In a truck's wheel hub three planet gears turn on pins, and each pin pushes the wheel round with up to 65 kN. Measure from the inner face of the planet carrier: the carrier has a blind bore of 36 mm, 20 mm deep, with a screw hole for M12 behind it. On the other side a cage supports the pin in a 42 mm bore, from 65 to 80 mm. In between, the gear runs on two needle bearings of 40 mm bore, which have no inner rings, at some 270 rpm in oil. Gears, carrier and cage are already in place when the pin goes in, from the cage's side. A year's trucks take 720.

The needles run straight on the pin, so its surface must be as hard as a bearing race while its core stays tough. That means 16MnCr5, turned, case-hardened and ground. The screw's thread is masked from the carbon, or it would turn brittle right through.

Held only by the carrier, the pin would bend with 65 kN × 32.5 mm = 2.1 kNm at its 36 mm root, over 450 MPa. Held at both ends, with its supports 82 mm apart and the load spread over 60 mm of needles, it sees 65 kN × (82 − 30) mm / 4 = 0.85 kNm at mid-length, or 135 MPa on 40 mm.

The pin steps down from 42 to 40 to 36 mm, so it slides in from the cage's side and each fit only starts near its own seat. Both ends are 0.03 mm over their bores and press in. The journal is 39.99 mm for the needles. An M12 thread in the small end, 24 mm deep, takes a screw from outside, which draws the shoulder home on the carrier's face. The tip stops 1 mm short of the bore's floor, so that the shoulder seats first. In a plain corner between the 36 mm end and the shoulder, a grinding wheel would leave a radius, which would ride on the bore's sharp edge and hold the shoulder off by about its own size. So that end has a relief groove against the shoulder, 2 mm wide and 0.3 mm deep, into which the wheel runs out. The groove is turned before hardening, with a nose radius of 0.2 mm at most; a 0.4 mm one would reach the bore's edge again. The carrier's half of the load, 32.5 kN at 9.5 mm from the shoulder, bends the pin there with 0.31 kNm, or some 70 MPa.

The part in FreeCAD (millimetres):

```python
"""Planet pin. Pressed into cage and carrier; a screw draws its shoulder home.
z = 0 is its big end, flush with the cage's far face; the carrier's inner face lies at z = 80."""

import FreeCAD as App
import Part
from FreeCAD import Vector

OUTER_U = 400
CASE_END = 530
COVER_SPIGOT = 5
RETAINER_T = 43
RING_U = OUTER_U + RETAINER_T
CAGE_U = RING_U + 2
CAGE_FLOOR = 15
CAGE_H = CASE_END - COVER_SPIGOT - CAGE_U
PIN_FOOT, PIN_SPIGOT, PIN_SEAT, PIN_PRESS, PIN_TAP = 42, 36, 20, 0.03, 24
PIN_RELIEF = (2, 0.3)  # width and depth of the groove in which the grinding wheel runs out; turned with a nose radius of 0.2 at most
RELIEF_D = PIN_SPIGOT + PIN_PRESS - 2 * PIN_RELIEF[1]
NEEDLE = (40, 47, 30)


def turned(profile):
    """The half section of a round piece, from (diameter, z) pairs, ready to revolve about z."""
    points = [Vector(d / 2, 0, z) for d, z in profile]
    return Part.Face(Part.makePolygon(points + points[:1]))


PIN_END, PIN_JOURNAL = CAGE_H + PIN_SEAT - 1, NEEDLE[0] - 0.01  # h5 for the needles
PLANET_PIN = [(PIN_FOOT - 1, 0), (PIN_FOOT + PIN_PRESS, 0.5), (PIN_FOOT + PIN_PRESS, CAGE_FLOOR - 1.5), (PIN_JOURNAL, CAGE_FLOOR - 0.5), (PIN_JOURNAL, CAGE_H),
              (RELIEF_D, CAGE_H), (RELIEF_D, CAGE_H + PIN_RELIEF[0]), (PIN_SPIGOT + PIN_PRESS, CAGE_H + PIN_RELIEF[0]),
              (PIN_SPIGOT + PIN_PRESS, PIN_END - 2), (PIN_SPIGOT - 1, PIN_END)]

pin = turned([(0, 0), *PLANET_PIN, (0, PIN_END)]).revolve(Vector(0, 0, 0), Vector(0, 0, 1), 360)
pin = pin.cut(Part.makeCylinder(12 / 2, PIN_TAP, Vector(0, 0, PIN_END - PIN_TAP)))

result = pin
Part.show(result)
```
